Three leaf springs with weights spin round the shaft of a gramophone governor. One end of each leaf moves with a sliding sleeve; this part anchors the other ends. The datum is the plane of the leaves' anchor screws.

- The shaft is 2.46 mm across. The part must be set along it during assembly and then stay put.
- The leaves are 0.1 mm thick and 6 mm wide, 120° apart, and lie 6 mm from the axis. Each is held by one M2 x 3 screw.
- At the working speed of 780 rpm each leaf pulls outwards here with about 0.75 N.
- The weights' edges come to 13 mm on one side of the datum; a fixed bearing begins 8 mm away on the other.
- It must run without noticeable imbalance.
- 10,000 a year.

The loads are tiny; what matters is a true bore and evenly spaced holes. So this is a short turning in free-cutting steel 11SMnPb30, 12 mm across to bring the leaves to their 6 mm radius, with a reamed 2.5 mm bore.

Three M2 holes, 4.1 mm deep, are tapped 120° apart. They clear the 3 mm screws and stop 0.65 mm short of the bore.

The body runs from 3 mm on the weights' side to 6 mm on the bearing's side, which leaves 2 mm free there. The longer side has room for an M2.5 set screw, 3 mm from the leaf screws and midway between two leaves. It lets the collar slide until the leaves are straight and then locks it. The 4 mm screw sinks below the surface, so nothing projects as it spins.

The model, in FreeCAD:

```python
"""Governor collar. The shaft's axis is z; the datum, the plane of the leaves' anchor screws, is at z = 72, with the bearing above it and the weights below."""

import FreeCAD as App
import Part
from FreeCAD import Vector

LEAF_ENDS = (28, 72)
SEAT_D = 12
GOV_BORE = 2.5
COLLAR_STEPS = LEAF_ENDS[1] - 3, (SEAT_D, LEAF_ENDS[1] + 6)
CLEAR = 1  # how far the cutters stand out of the round face


def drill_pointed(place, d, depth):
    """A pointed drill that goes in along -x from place."""
    points = [(CLEAR, 0), (CLEAR, d / 2), (-depth, d / 2), (-depth - 0.3 * d, 0)]
    points.append(points[0])
    profile = Part.makePolygon([place + Vector(x, 0, z) for x, z in points])
    return Part.Face(profile).revolve(place, Vector(1, 0, 0), 360)


def shaft(start, step, bore, edge=0.2):
    d, end = step
    body = Part.makeCylinder(d / 2, end - start, Vector(0, 0, start))
    rims = [e for e in body.Edges if isinstance(e.Curve, Part.Circle)]
    body = body.makeChamfer(edge, rims)
    return body.cut(
        Part.makeCylinder(
            bore / 2, end - start + CLEAR, Vector(0, 0, end), Vector(0, 0, -1)
        )
    )


def leaf_seat(steps, z):
    part = shaft(*steps, bore=GOV_BORE)
    hole = Part.makeCylinder(
        2 / 2, 4.1 + CLEAR, Vector(SEAT_D / 2 - 4.1, 0, z), Vector(1, 0, 0)
    )
    for a in (60, 180, 300):
        part = part.cut(hole.rotated(Vector(0, 0, 0), Vector(0, 0, 1), a))
    return part


result = leaf_seat(COLLAR_STEPS, LEAF_ENDS[1]).cut(
    drill_pointed(Vector(SEAT_D / 2, 0, LEAF_ENDS[1] + 3), 2.5, 6.8)
)
Part.show(result)
```
